A 10 mm gear motor slides into a robot finger's tube from behind, and this piece pulls it against its seat by the nose. The nose has an M6 x 0.5 thread and stands 3.5 mm out of the motor's face. The finger's seat wall is 1.5 mm thick, and in front of it is a round recess of 8.6 mm diameter and 3.3 mm depth. The motor's pinion hub, fitted later, begins 3.7 mm from the motor's face. Two ears 9.6 mm apart rise beyond the recess, so a tool can come only from the front, along the axis. The motor must not work loose under a reversing torque of about 0.13 N m. An M2 grub screw through the tube's wall, set before this piece goes on, bears on the gearhead. Five fingers a robot make ten pieces a year.

In front of the seat wall 2 mm of nose is left, so the piece is 2 mm thick and ends level with it. That gives four turns of the 0.5 mm thread and keeps 0.2 mm from the pinion's hub.

The recess allows 8.6 mm, and the outside is 8 mm. No spanner fits round it there, so a slot 1 mm wide and 0.6 mm deep runs across the front face. A forked driver straddles the nose and turns the nut from between the ears.

A plain nut can creep loose when the torque keeps reversing. The grub screw keeps the motor from turning in the tube. Tightened to 0.05 N m, it presses on the gearhead with about 125 N. With a friction of 0.15 under its tip and at the wall opposite, that holds 2 x 0.15 x 125 N x 5 mm = 0.19 N m, against the 0.13 N m asked. Medium threadlocker in the nut's thread keeps the nut from turning on the nose.

Only 1 mm of metal is left round the thread, and the slot cuts into that. Alloy steel 42CrMo4 keeps the slot's edges from being rounded by the driver.

It is turned and tapped from bar. The slot is milled while the nut is still on the bar, which is easier to hold than a loose ring, and then it is parted off.

The part in FreeCAD (millimetres):

```python
"""Ring nut. M6 x 0.5. It draws the motor home by its nose, and takes a forked driver between the finger's ears; z from the front of the seat wall, 1.5 mm from the motor's face"""

import FreeCAD as App
import Part
from FreeCAD import Vector

PILOT = 6  # the motor's pilot is an M6 x 0.5 nose
RING_NUT = 8
RING_NUT_HEIGHT = 2
RING_NUT_SLOT = 0.6
HEAD_SLOT = 1

nut = Part.makeCylinder(RING_NUT / 2, RING_NUT_HEIGHT)
nut = nut.cut(Part.makeCylinder(PILOT / 2, RING_NUT_HEIGHT))
slot = Part.makeBox(
    2 * RING_NUT, HEAD_SLOT, RING_NUT_SLOT,
    Vector(-RING_NUT, -HEAD_SLOT / 2, RING_NUT_HEIGHT - RING_NUT_SLOT),
)
nut = nut.cut(slot)

result = nut
Part.show(result)
```
